A packing robot keeps its gripper level with two rods that meet at this part, which turns freely on a 25 mm elbow shaft. Each rod pin is an M12 bolt, 180 mm from the shaft's axis, and the two stand 90° apart. Along the shaft, measured rearwards from the front end of the bearing stack, two ball bearings of 25 × 42 × 9 mm lie at 0 to 9 mm and 32.5 to 41.5 mm. A loose sleeve between them has a 37.4 mm collar that needs centring. The first rod pulls with up to 2,400 N in a plane 3.5 mm in front of that datum, and its standoff rests on the part at 21.5 mm. The second pulls with 1,500 N at 49.5 mm, its joint resting at 41.5 mm. The loads circle round the bearings' outer rings. Any give tilts the gripper, and any mass slows the arm. One per robot, 150 a year.

Both rods pull outside the part's own plane, so it must resist twisting out of plane and still be light. It is milled in one piece with its hub from aluminium 7075, which avoids a joint at the most loaded place.

A triangular lattice links hub and pins. Its front is 8 mm thick with bars of 13.5 to 15 mm. Behind each bar runs a rib, which makes the lever 20 mm deep, from 21.5 to 41.5 mm, where the rods' joints rest. It is set in 3 mm from the edges, but this shrinks at the hub, to 0.5 mm along the lever's two outer flanks and to 0.3 mm in the corners of the two windows there. A rib 7.5 mm wide and 20 deep is over eight times as stiff against side pull as the 8 mm bar alone.

The hub is 48 mm across and reaches forward to the front bearing. Each end has a seat 9 mm deep, 0.02 mm under the bearing's 42 mm, because the load circles round the outer ring. The 38 mm bore between them stops both bearings and centres the sleeve's collar. Both pins are tapped M12 right through.

The part in CadQuery (millimetres):

```python
"""Lever. In one piece with its hub, which has a bearing in each end. The lattice's front face is z = 0, 21.5 behind the front end of the bearing stack, and z points to the front."""

import math
import cadquery as cq

ARM_Y = -52.5  # middle plane of the arms; the base plate's front face is y = 0
LEVER_LEG, LEVER_Y = 180, 15
LEAD = 0.5  # lead-in chamfer of bores, spigots and shaft ends
PRESS = 0.02  # the seats for the bearings' tight outer rings (N7) are this much under size
FORK_W = 84
TWIN_Y = 70
LUG_W = 48
LEVER_T, LEVER_HUB_R, LEVER_TIP_R, LEVER_BAR, LEVER_TOP_BAR, LEVER_RIB_AT = 8, 24.5, 14, 13.5, 15, 95.5
LEVER_ROOT_R, LEVER_TIP_WINDOW_R, LEVER_CORNER_R = 16, 14, 6  # the windows' corners
LEVER_DEPTH, LEVER_STEP, LEVER_STEP_ROOT_R = 20, 3, 20.5  # behind each bar runs a narrower rib, against the rods' offset pull
LEVER_BEARING, LEVER_OPENING, LEVER_HUB_D = (25, 42, 9, 30.3), 38, 48  # 6905-2RS


def polar(r, angle):
    return r * math.cos(math.radians(angle)), r * math.sin(math.radians(angle))


LEVER_PIN = polar(LEVER_LEG, 45)
RING_L = TWIN_Y - LUG_W / 2 - FORK_W / 2
LEVER_HUB_Z = FORK_W / 2 + RING_L
LEVER_HUB_FRONT = LEVER_Y - ARM_Y - LEVER_HUB_Z
LEVER_PINS = [(s * LEVER_PIN[0], LEVER_PIN[1]) for s in (-1, 1)]


def outline(corners):
    """A polygon through corners (x, y, radius)."""
    points = [c[:2] for c in corners]
    sketch = cq.Sketch().polygon(points + points[:1])
    for x, y, radius in corners:
        sketch.reset().vertices(cq.selectors.NearestToPointSelector((x, y, 0))).fillet(radius)
    return sketch.reset()


def flipped(corners):
    return [(-c[0], *c[1:]) for c in reversed(corners)]


def both_sides(corners):
    """The right half of an outline, completed by its mirror image."""
    return corners + flipped([c for c in corners if c[0]])


def meet(a, b):
    """Where two lines cross; each is (direction of its normal, distance from the origin)."""
    (ax, ay), (bx, by) = polar(1, a[0]), polar(1, b[0])
    det = ax * by - ay * bx
    return (a[1] * by - b[1] * ay) / det, (ax * b[1] - bx * a[1]) / det


def line_at(normal, point, beyond=0):
    x, y = polar(1, normal)
    return normal, x * point[0] + y * point[1] + beyond


def tangent(p, p_r, q, q_r):
    """The line that touches two circles on the right of the way from p to q."""
    way = math.degrees(math.atan2(q[1] - p[1], q[0] - p[0]))
    return line_at(way - math.degrees(math.acos((p_r - q_r) / math.dist(p, q))), p, p_r)


def bore(diameter, depth, lead=LEAD):
    """A bore down from z = 0, with a lead-in at its open end."""
    r = diameter / 2
    return (
        cq.Workplane("XZ")
        .polyline([(0, 0), (r + lead, 0), (r, -lead), (r, -depth), (0, -depth)])
        .close()
        .revolve(360, (0, 0, 0), (0, 1, 0))
    )


def lever_lattice(depth, ribs=False):
    """The lattice, or the narrower ribs behind it. Symmetric about y; the hub is the origin and the pins lie at 45 degrees."""
    step, hub_r, root_r = (LEVER_STEP, LEVER_HUB_D / 2, LEVER_STEP_ROOT_R) if ribs else (0, LEVER_HUB_R, LEVER_ROOT_R)
    tip_r, corner_r, bar = LEVER_TIP_R - step, LEVER_CORNER_R + step, LEVER_BAR / 2 - step
    edge, top = tangent((0, 0), hub_r, LEVER_PIN, tip_r), line_at(90, LEVER_PIN, tip_r)
    leg = tangent((0, 0), LEVER_HUB_R, LEVER_PIN, LEVER_TIP_R)
    side, under, spine = (leg[0], leg[1] - LEVER_BAR + step), (90, top[1] - LEVER_TOP_BAR + 2 * step), (0, bar)
    below, above = [(leg[0] + 90, LEVER_RIB_AT + s * bar) for s in (-1, 1)]
    inner = [(*meet(spine, side), root_r), (*meet(side, below), corner_r), (*meet(below, spine), corner_r)]
    outer = [(*meet(above, side), corner_r), (*meet(side, under), LEVER_TIP_WINDOW_R + step), (*meet(under, above), corner_r)]
    rim = both_sides([(0, meet(edge, (0, 0))[1], hub_r), (*meet(edge, top), tip_r)])
    lattice = cq.Workplane("XY").placeSketch(outline(rim)).extrude(-depth)
    for window in (inner, outer, flipped(inner), flipped(outer)):
        lattice = lattice.cut(cq.Workplane("XY").placeSketch(outline(window)).extrude(-depth))
    return lattice


seat = bore(LEVER_BEARING[1] - PRESS, LEVER_BEARING[2])

result = (
    lever_lattice(LEVER_T)
    .union(lever_lattice(LEVER_DEPTH, ribs=True))
    .union(cq.Workplane("XY").circle(LEVER_HUB_D / 2).extrude(LEVER_HUB_FRONT))
    .faces(">Z")
    .workplane(origin=(0, 0, 0))
    .hole(LEVER_OPENING)
    .cut(seat.translate((0, 0, LEVER_HUB_FRONT)))
    .cut(seat.rotate((0, 0, 0), (1, 0, 0), 180).translate((0, 0, -LEVER_DEPTH)))
    .pushPoints(LEVER_PINS)
    .hole(12)
)
```
